In a robot wrist, this intermediate gear passes torque from a 17-tooth pinion to a 35-tooth wheel. Both have module 0.8, a 20° pressure angle and a 6 mm face, at centre distances of 22.4 and 29.6 mm from the gear's own axis. It turns on a 6 x 19 x 6 mm ball bearing, whose inner ring is held between two bosses; fixed plates lie 1 mm above and below the bearing. The wheel's peak torque is 6.6 N m in either direction, and the gear swings about 81° each way at up to 72°/s. It runs greased in a covered, dry space. Two are made a year.

The centre distances give the tooth count: 2 × 22.4 / 0.8 − 17 = 39, and the other mesh agrees. The tip diameter is 32.8 mm.

At peak the teeth carry 6.6 N m / 14 mm = 470 N. On a 6 mm face that bends a tooth to about 470 / (6 × 0.8 × 0.38) = 260 MPa. The torque reverses, so the teeth are bent both ways, and they are case-hardened 16MnCr5.

The gear is as wide as its bearing and both mating gears, 6 mm, which keeps 1 mm from each plate. It needs no hub. The bearing presses straight into an 18.99 mm bore, with 5.1 mm of rim left under the teeth.

The blank is turned and hobbed. The bore is ground after hardening, as heat would spoil a finished press fit. Each tooth is 0.04 mm thin for backlash.

The model, in FreeCAD:

```python
"""Swing idler."""

import math
import FreeCAD as App
import Part
from FreeCAD import Vector


def polar(radius, angle):
    return Vector(radius * math.cos(angle), radius * math.sin(angle), 0)


LEAD_IN = 0.3
BACKLASH = 0.04
TIGHT = 0.005
BEARING_OUTSIDE = 19
BEARING_WIDTH = 6
MODULE = 0.8
TEETH = 39
PRESSURE_ANGLE = math.radians(20)
TRAIN_WIDTH = 6

tip = MODULE * (TEETH / 2 + 1)
root = MODULE * (TEETH / 2 - 1.25)
base = MODULE * TEETH / 2 * math.cos(PRESSURE_ANGLE)


def half_tooth(roll):
    """Half the angle that a tooth spans where its pressure angle is roll; both in radians."""
    return (math.pi / 2 - BACKLASH / MODULE) / TEETH + math.tan(PRESSURE_ANGLE) - PRESSURE_ANGLE - math.tan(roll) + roll


def flank(radius, tooth, side):
    return polar(radius, math.tau * tooth / TEETH + side * half_tooth(math.acos(min(base / radius, 1))))


def involute():
    """A spur gear's outline, with a tooth on +X."""
    middle, edges = (base + tip) / 2, []
    for k in range(TEETH):
        edges += [
            Part.LineSegment(flank(root, k, -1), flank(base, k, -1)).toShape(),
            Part.Arc(*[flank(r, k, -1) for r in (base, middle, tip)]).toShape(),
            Part.Arc(flank(tip, k, -1), polar(tip, math.tau * k / TEETH), flank(tip, k, 1)).toShape(),
            Part.Arc(*[flank(r, k, 1) for r in (tip, middle, base)]).toShape(),
            Part.LineSegment(flank(base, k, 1), flank(root, k, 1)).toShape(),
            Part.Arc(flank(root, k, 1), polar(root, math.tau * (k + 0.5) / TEETH), flank(root, k + 1, -1)).toShape(),
        ]
    return Part.Face(Part.Wire(edges))


idler = involute().extrude(Vector(0, 0, TRAIN_WIDTH))
idler.translate(Vector(0, 0, -TRAIN_WIDTH))

# A seat with a lead-in.
radius = BEARING_OUTSIDE / 2 - TIGHT
seat = Part.makeCylinder(radius, BEARING_WIDTH - LEAD_IN, Vector(0, 0, -BEARING_WIDTH))
lead_in = Part.makeCone(radius, radius + LEAD_IN, LEAD_IN, Vector(0, 0, -LEAD_IN))

result = idler.cut(seat.fuse(lead_in))
Part.show(result)
```
